Twelve RJ45 ports (IEC 60603-7, latch down) in one piece, which also backs a circuit board. In mm: x from its middle, y from the plug cavities' roof, z rearward from the front of the panel's plate.
- Ports at 16.6 pitch.
- Plate: 1.5 thick; window 199.8 x 21.6 centred at y −3.5; flanges at y ±20.25.
- Standoffs: 4.2 diameter, ending at z 8, at x 0 and ±83, y 13.3; M3 x 8 screws.
- Contact carriers: 10.2 wide, y −4.5 to 8.6, z 8.25 to 18. Contacts reach z 2.7.
- Board: 216 x 36.2 x 1.6, its middle 4.55 from the housing's, away from the end screw, so it passes the end wall on that side and ends within the other, 0.35 short of its outside; front at z 18, tails 1.3 proud at y ±14.3.
- Rear covers: 41.6 wide, screwed down on the board's rear face at z 19.6.
- Board screws: 2.9 diameter at x 0 and one end (±99.4 by hand), 8.2 deep; 2.2 at ±66.4, 7.9 deep.
- Loads: 75 N pull on a latched plug, 30 N push, 150 N forward on the board.
- Plastics V-0; moulds open straight only; 100,000 a year for both hands.

A straight-opening mould has to form latch shoulders that face rearward. I core them from behind through a 6.6 mm wide latch room, so no slide is needed. They are 2.4 mm thick; 75 N on one alone gives 13 MPa in shear, which PC-ABS V0 carries.

The 150 N on the board goes through 1.5 mm ribs above and below each port, notched 2 mm deep for the solder tails.

Three sleeves take the standoffs. Their bores end at z 8.4, 0.4 mm beyond the standoffs, so the screws clamp the housing and not the standoff. The middle bore is 4.5 mm and places the housing; the outer two are 5 mm and forgive shrinkage.

Carriers enter pockets with 0.2 mm of side play over a flared lead-in. Bosses at both ends make one moulding serve left and right. Pilots of 2.35 and 1.8 mm suit the two thread-forming screws.

The part in CadQuery (millimetres):

```python
"""Jack housing."""

import math

import cadquery as cq

WALL, DRAFT, INSIDE_R = 1.6, 0.5, 0.6  # of the mouldings
STEP = 0.2  # where two parts of a mould meet
MODULE = 108.5  # pitch of the four rear covers
SCREW_X = 49.7  # from the middle of a cover
SHEET = 1.5
PUNCH_R = 0.8
PORTS = 12
PORT_PITCH = 16.6
JACK_W, JACK_H = 12, 6.95  # at the mouth; the draft makes them 11.85 x 6.8 at the plug's stop
LATCH_W, LATCH_Y, TAB_W, TAB_Y = 6.3, -8.5, 4.06, -10.9
FACE_Z = -0.5
SHOULDER_Z, STOP_Z = FACE_Z + 2.4, FACE_Z + 8.55  # the latch's catch, and the plug's stop
NOSE_L, NOSE_H, NOSE_Y, NOSE_BEVEL, SEAM_W, SEAM_D = PORTS * PORT_PITCH, 21, -3.5, 0.3, 0.7, 0.5
HOUSING_L, HOUSING_W, EDGE_BREAK = 207.6, 39.8, 0.6
FLOOR_Z, BOARD_Z = SHEET + WALL, 18
TUBE_WALL, RIB, RIB_GAP = 1.5, 1.5, 2.8
CHAMBER_W, CHAMBER_BEVEL, LATCH_ROOM = 8.6, 3.2, 6.6  # rooms for the contacts' bends and the plug's latch
PLAY_X, PLAY_Y, LEAD_IN = 0.2, 0.1, 0.5  # of an insert in its pocket
ROOF_PLAY = 0.02  # at a pocket's front end, where the plug's lift lays the insert against the roof
BOSS_W, BOSS_L, PILOT_D = 5.8, 7, 2.35
HOLD_X, HOLD_W, HOLD_PILOT = 4 * PORT_PITCH, 4.8, 1.8  # bosses of two screws that hold the board against the plugs' push
MOUNT_PITCH, MOUNT_Y, SLEEVE_W, SLEEVE_Z = 5 * PORT_PITCH, 13.3, 7.4, 12.5  # three sleeves are screwed to the plate
SLEEVE_BORES = (5, 4.5, 5)  # the middle one places the housing
STANDOFF_L = 8
INSERT_W = 10.2
INSERT_TOP = 8.6
INSERT_BOTTOM = -4.5
COMB_BACK = STOP_Z + 2.2
BOARD_T = 1.6
SCREW_HOLE = 3.4
REAR_Z = BOARD_Z + BOARD_T
RIM_Z = REAR_Z - 0.3  # the housing's rim stays under the covers, so that the screws clamp the board
ROW_Y = 14.3
TAIL_ROOM_H = 2
COVERS = (-MODULE / 2, MODULE / 2)
SCREWS = [cover + side * SCREW_X for cover in COVERS for side in (-1, 1)]
GROUP_X, END_X = SCREWS[2:]  # from the board's middle: the housing's middle boss and its end boss
JACKS = [(k - (PORTS - 1) / 2) * PORT_PITCH for k in range(PORTS)]  # from the housing's middle
MOUNTS = [(k * MOUNT_PITCH, MOUNT_Y) for k in (-1, 0, 1)]
HOLDS = [(k * HOLD_X, 0) for k in (-1, 1)]


def drafted(width, y0, y1, z0, z1, radius=0, taper=DRAFT):
    """A block that has these sizes at z0 and narrows toward z1; the radius rounds all edges but those at z0."""
    block = (
        cq.Workplane("XY")
        .center(0, (y0 + y1) / 2)
        .rect(width, y1 - y0)
        .extrude(abs(z1 - z0), taper=taper)
    )
    if radius:
        block = block.edges("not <Z").fillet(radius)
    if z1 < z0:
        block = block.rotate((0, 0, 0), (0, 1, 0), 180)
    return block.translate((0, 0, z0))


def tapered(diameter, z0, z1):
    """A pin that has this diameter at z0 and narrows toward z1."""
    length = abs(z1 - z0)
    end_radius = diameter / 2 - length * math.tan(math.radians(DRAFT))
    pin = cq.Solid.makeCone(diameter / 2, end_radius, length, cq.Vector(0, 0, z0), cq.Vector(0, 0, z1 - z0))
    return cq.Workplane(obj=pin)


def placed(part, points):
    """Copies of a part at these points."""
    return cq.Workplane("XY").pushPoints(points).eachpoint(lambda loc: part.val().moved(loc))


def plug_room():
    """The stepped mouth and the cavity of a port."""
    room = drafted(JACK_W, -JACK_H, 0, FACE_Z, STOP_Z)
    for width, y in ((LATCH_W, LATCH_Y), (TAB_W, TAB_Y)):
        room = room.union(
            cq.Workplane("XY", origin=(0, y, FACE_Z)).box(
                width, -y - JACK_H / 2, SHOULDER_Z - FACE_Z, centered=(True, False, False)
            )
        )
    return room


def board_room():
    """What is cut from the housing's end walls and ribs for the board, and for the forks' tails under it."""
    tails = drafted(HOUSING_L + WALL, -RIB_GAP / 2, RIB_GAP / 2, BOARD_Z, BOARD_Z - TAIL_ROOM_H)
    return drafted(
        HOUSING_L + 2 * WALL, WALL - HOUSING_W / 2 + STEP / 2, HOUSING_W / 2 - WALL - STEP / 2, RIM_Z, BOARD_Z
    ).union(placed(tails, [(0, -ROW_Y), (0, ROW_Y)]))


def standoff_rooms():
    """The sleeves' bores; they end above the standoffs, so that the screws clamp the housing to the plate."""
    return [placed(tapered(bore, SHEET, STANDOFF_L + 2 * STEP), [at]) for at, bore in zip(MOUNTS, SLEEVE_BORES)]


inside, mid_wall = HOUSING_W / 2 - WALL, (HOUSING_W - WALL) / 2
width, bottom, top = INSERT_W + 2 * PLAY_X, INSERT_BOTTOM - PLAY_Y, INSERT_TOP + PLAY_Y
each_port = [(x, 0) for x in JACKS]
bosses = [(k * (END_X - GROUP_X), 0) for k in (-1, 0, 1)]  # each side uses the middle one and its outer one

# the walls round a port, and a rib that carries the board under the punch-down tool
tube = (
    drafted(JACK_W + 2 * TUBE_WALL, -JACK_H - TUBE_WALL, TUBE_WALL, SHEET, STOP_Z + TUBE_WALL)
    .union(drafted(width + 2 * TUBE_WALL, bottom - TUBE_WALL, top + TUBE_WALL, SHEET, BOARD_Z))
    .union(drafted(LATCH_ROOM + 2 * TUBE_WALL, TAB_Y - WALL, 0, SHEET, BOARD_Z))
    .union(drafted(RIB, -mid_wall, mid_wall, SHEET, BOARD_Z))
)

# rooms for the plug, the insert, the contacts and the latch
port = (
    drafted(CHAMBER_W, bottom / 2, INSERT_TOP - STEP, STOP_Z, SHOULDER_Z)
    .edges("<Z")
    .edges(">Y")
    .chamfer(CHAMBER_BEVEL)
    .union(plug_room())
    .union(drafted(width, bottom, top, BOARD_Z, COMB_BACK))
    .union(drafted(width, bottom, INSERT_TOP + ROOF_PLAY, BOARD_Z, STOP_Z))
    .union(drafted(LATCH_ROOM, TAB_Y - STEP, bottom / 2, BOARD_Z, SHOULDER_Z))
)
lead_in = drafted(  # the pocket's lead-in
    width + 2 * LEAD_IN, bottom - LEAD_IN, top + LEAD_IN, BOARD_Z, BOARD_Z - 3 * LEAD_IN, taper=30
)
port = port.union(lead_in)

housing = (
    drafted(HOUSING_L, -HOUSING_W / 2, HOUSING_W / 2, RIM_Z, SHEET)
    .edges("|X")
    .edges("<Z")
    .chamfer(EDGE_BREAK)
    .cut(drafted(HOUSING_L - 2 * WALL, -inside, inside, RIM_Z, FLOOR_Z, INSIDE_R))
)

# the nose, cored from behind
nose = (
    cq.Workplane("XY", origin=(0, NOSE_Y, FACE_Z))
    .box(NOSE_L, NOSE_H, SHEET - FACE_Z, centered=(True, True, False))
    .edges("|Z")
    .fillet(PUNCH_R)
    .faces("<Z")
    .edges()
    .chamfer(NOSE_BEVEL)
)
core = cq.Workplane("XY", origin=(0, NOSE_Y, SHEET)).box(
    NOSE_L - PORT_PITCH, NOSE_H - 2 * (SHEET - FACE_Z), WALL, centered=(True, True, False)
)
seams = (
    cq.Workplane("XY", origin=(0, 0, FACE_Z))
    .rarray(PORT_PITCH, 1, PORTS - 1, 1)
    .rect(SEAM_W, HOUSING_W)
    .extrude(SEAM_D)
)
housing = housing.union(nose).cut(core).cut(seams)

housing = housing.union(placed(tube, each_port))
housing = housing.union(placed(drafted(BOSS_L, -BOSS_W / 2, BOSS_W / 2, SHEET, BOARD_Z), bosses))
housing = housing.cut(placed(tapered(PILOT_D, BOARD_Z, FLOOR_Z), bosses))
housing = housing.union(placed(drafted(BOSS_L, -HOLD_W / 2, HOLD_W / 2, SHEET, BOARD_Z), HOLDS))
housing = housing.cut(placed(tapered(HOLD_PILOT, BOARD_Z, FLOOR_Z), HOLDS))

# sleeves, each tied to the wall by a rib
housing = housing.union(placed(drafted(SLEEVE_W, -SLEEVE_W / 2, SLEEVE_W / 2, SHEET, SLEEVE_Z), MOUNTS))
housing = housing.union(placed(drafted(2 * RIB, 0, mid_wall - MOUNT_Y, SHEET, SLEEVE_Z), MOUNTS))
housing = housing.cut(placed(tapered(SCREW_HOLE, SLEEVE_Z, SHEET), MOUNTS))

housing = housing.cut(placed(port, each_port))
for room in [board_room(), *standoff_rooms()]:
    housing = housing.cut(room)

result = housing
```
